At the end of a toy's gear train this gear must turn a 2 mm steel axle, knurled at that place, with up to 40 mN m, and be 3.6 times slower than the ten-tooth pinion that drives it (module 0.5, shift +0.3, centre 11.55 mm away). Take the axle's 2.8 mm collar, against which the gear is pushed, as datum: the pinion's teeth reach to 2.1 mm, an ABS housing wall stands from 2.3 to 3.7 mm with a bored hole of 4.55 mm round the axle, its first 0.2 mm widened as a lead-in, and the road wheel's hub begins at 3.9 mm. That wall must also carry the axle, with 12.5 N in rough play; 100,000 gears a year.

Thirty-six teeth give the ratio, with a shift of -0.3 to balance the pinion's. They are 2 mm wide, inside the pinion's reach and 0.3 mm short of the wall.

The hole in the wall is larger than the axle, so the gear grows a hub through it, 4.4 mm in diameter. That hub is the bearing. Acetal in ABS runs well with a little grease, and the pressure on the 1.2 mm of wall beyond the lead-in is 12.5 / (4.4 x 1.2) = 2.4 MPa; the bare axle would put 5.2 MPa on the same wall. The hub ends at 3.9 mm, where it meets the wheel's hub, and its tip is tapered for entering the hole.

The gear is moulded in one piece with a 1.94 mm bore, a light press on the axle. The collar sets its place and the knurl carries the torque. Both ends of the bore have a 0.2 mm lead-in. At 40 mN m the teeth see 40 / 9 = 4.4 N, far from their limit.

The model, in build123d:

```python
"""Axle gear."""

import math
from build123d import *

def polar(r, angle, origin=(0, 0)):
    return origin[0] + r * math.cos(math.radians(angle)), origin[1] + r * math.sin(math.radians(angle))


PLAY = 0.2
LEAD = 0.3
MODULE = 0.5
AXLE_TEETH = 36
SHIFT = 0.3
GEAR_W = 2
GEAR_STEP = 2.5
PIN_D = 2
PRESS_D = PIN_D - 0.06
CASE_ROOM = 3.8
CASE_WALL = 1.4
FIRST_Z, WHEEL_X = 0.3 - CASE_ROOM, CASE_ROOM + CASE_WALL + PLAY
AXLE_GEAR_Z = FIRST_Z + 2 * GEAR_STEP


def inset(points, by, mitre=False):
    """The points of a closed outline, moved inward."""
    ring = [Vector(p[0], p[1]) for p in points]
    turn = math.copysign(1, sum(a.cross(b).Z for a, b in zip(ring, ring[1:] + ring[:1])))
    moved = []
    for a, p, b in zip(ring[-1:] + ring, ring, ring[1:] + ring[:1]):
        n1, n2 = (Vector(0, 0, turn).cross(e.normalized()) for e in (p - a, b - p))
        way = (n1 + n2) / (1 + n1.dot(n2)) if mitre else (n1 * (b - p).length + n2 * (p - a).length).normalized()
        moved.append(p + way * by)
    return moved


def cornered(corners, z=0, shrink=0):
    """A closed outline of straights through corners (x, y) or (x, y, radius)."""
    ring = [p + Vector(0, 0, z) for p in inset(corners, shrink, mitre=True)]
    turn = sum(a.cross(b).Z for a, b in zip(ring, ring[1:] + ring[:1]))
    bends = []
    for a, p, b, corner in zip(ring[-1:] + ring, ring, ring[1:] + ring[:1], corners):
        if len(corner) < 3 or not corner[2]:
            bends.append([p])
            continue
        u, v = (a - p).normalized(), (b - p).normalized()
        r = max(corner[2] + shrink * math.copysign(1, u.cross(v).Z * turn), 0.15)
        half = math.acos(u.dot(v)) / 2
        bends.append([p + u * (r / math.tan(half)), p + (u + v).normalized() * (r / math.sin(half) - r), p + v * (r / math.tan(half))])
    edges = []
    for bend, following in zip(bends, bends[1:] + bends[:1]):
        edges += [Edge.make_three_point_arc(*bend)] if len(bend) > 1 else []
        edges.append(Edge.make_line(bend[-1], following[0]))
    return Wire(edges)


def turned(profile, at=(0, 0, 0), way=(0, 0, 1)):
    """A profile of (radius, height), revolved about the axis through at."""
    solid = Solid.revolve(Plane.XZ * Face(cornered(profile)), 360, Axis.Z)
    return Plane(at, z_dir=way) * Rot(0, 0, 37) * solid


def bore(d, start, end, at=(0, 0, 0), way=(0, 0, 1), through=False, lead=LEAD):
    """A hole with a lead-in at its start, and at its end too if it runs through."""
    inward = math.copysign(1, end - start)
    mouth = lambda z, s: [(0, z - s * 0.1), (d / 2 + lead + 0.1, z - s * 0.1), (d / 2, z + s * lead)]
    return turned([*mouth(start, inward), *(mouth(end, -inward)[::-1] if through else [(d / 2, end), (0, end)])], at, way)


def gear_outline(teeth, shift):
    """Involute teeth of 20 degrees; one tooth points along +x."""
    pitch, pressure = MODULE * teeth / 2, math.radians(20)
    base, root, tip = pitch * math.cos(pressure), pitch + MODULE * (shift - 1.25), pitch + MODULE * (shift + (0.9 if shift > 0 else 1))
    involute = lambda angle: math.tan(angle) - angle
    half = lambda r: math.degrees((math.pi / 2 + 2 * shift * math.tan(pressure) - 0.06) / teeth + involute(pressure) - involute(math.acos(min(base / r, 1))))
    start, edges = max(base, root), []
    for k in range(teeth):
        middle, following = 360 * k / teeth, 360 * (k + 1) / teeth
        up, down = ([polar(r, middle + s * half(r)) for r in (start, (start + tip) / 2, tip)] for s in (-1, 1))
        gap = [down[0], *([polar(root, middle + half(start)), polar(root, following - half(start))] if base > root else []), polar(start, following - half(start))]
        edges += [Edge.make_three_point_arc(*up), Edge.make_line(up[-1], down[-1]), Edge.make_three_point_arc(*down[::-1]), *(Edge.make_line(p, q) for p, q in zip(gap, gap[1:]))]
    return Face(Wire(edges))


length = WHEEL_X - AXLE_GEAR_Z
with BuildPart() as gear:
    extrude(gear_outline(AXLE_TEETH, -SHIFT), GEAR_W, dir=(0, 0, 1))
    add(turned([(0, 1), (2.2, 1), (2.2, length - 0.2), (2, length), (0, length)]))  # runs in the case's outer wall
    add(bore(PRESS_D, 0, length, through=True, lead=0.2), mode=Mode.SUBTRACT)

result = gear.part
```
